This is the front plate of a lockable wall cabinet for breakers. It covers the box's rim and surrounds a flush door.
- Datum: the middle of the cabinet; x across, y up.
- The box measures 508 x 965 mm, with flat lips 19 mm wide on all four sides. Its edge must be covered.
- The door is 322 x 750 x 2.5 mm, with 5 mm corners. It needs gaps of 2.5 mm at the sides and 1.5 mm at the ends. Shut, its inner face lies level with this plate's back.
- A frame is plug welded behind the opening, through 6 mm holes at x = -171, y = ±177, ±240 and ±390; at x = 171, y = ±177, ±230.5, ±322.5 and ±390; and at x = 0 and ±117, y = ±390. The plate should locate it.
- Two hinges and a support rail are welded flat to the back.
- The open door bears 50 N at its free edge.
- No screw may be reachable with the door locked.
- 4,000 a year.

The box has flat lips all round, so the front can be one flat plate without folds. It is hot-rolled S235 steel, 2.5 mm thick like the door, which brings the two outer faces level.

At 510 x 968 mm it overhangs the box by 1 mm at the sides and 1.5 mm at the ends. The opening is 327 x 753 mm, the door plus its gaps. That leaves 91.5 mm of plate on each side, wide enough for the frame's welds, the hinges and the box's lip.

There are no screw holes in the face; the fixing screws are left to the frame behind the door.

To locate that frame, sixteen dimples stand 0.4 mm out of the back, at all its weld holes but the four beside the hinges. They are 5 mm across, so each fits a 6 mm weld hole with 0.5 mm all round. The price is a shallow dent of the same size in the front for each.

Blanks are sheared and turret-punched, and powder coated after welding.

The model, in build123d:

```python
"""Trim."""

from build123d import *

DOWN = (Align.CENTER, Align.CENTER, Align.MAX)
SIDES = (-1, 1)
TRIM_W, TRIM_L, TRIM_T, TRIM_R = 510, 968, 2.5, 1
OPENING_W, OPENING_L, OPENING_R = 327, 753, 5
WELD_X, WELD_Y, WELD_DIMPLE = 171, 390, (5, 0.4)  # dimples round the opening, by which the frame is located and welded
SIDE_WELD_Y, END_WELD_X = (177, WELD_Y), (-117, 0, 117)
LATCH_WELD_Y = (240, *SIDE_WELD_Y)
WELDS = [*[(x, side * y) for x, ys in ((-WELD_X, LATCH_WELD_Y), (WELD_X, SIDE_WELD_Y)) for side in SIDES for y in ys],
         *[(x, side * WELD_Y) for side in SIDES for x in END_WELD_X]]


def holes(places, d, deep):
    """Plain holes, down from these places."""
    with Locations(*places):
        Cylinder(d / 2, deep, align=DOWN, mode=Mode.SUBTRACT)


with BuildPart() as trim:
    with BuildSketch():
        RectangleRounded(TRIM_W, TRIM_L, TRIM_R)
        RectangleRounded(OPENING_W, OPENING_L, OPENING_R, mode=Mode.SUBTRACT)
    extrude(amount=TRIM_T)
    with Locations(*WELDS):
        Cylinder(WELD_DIMPLE[0] / 2, WELD_DIMPLE[1], align=DOWN)
    holes([(x, y, TRIM_T) for x, y in WELDS], *WELD_DIMPLE)

result = trim.part
```
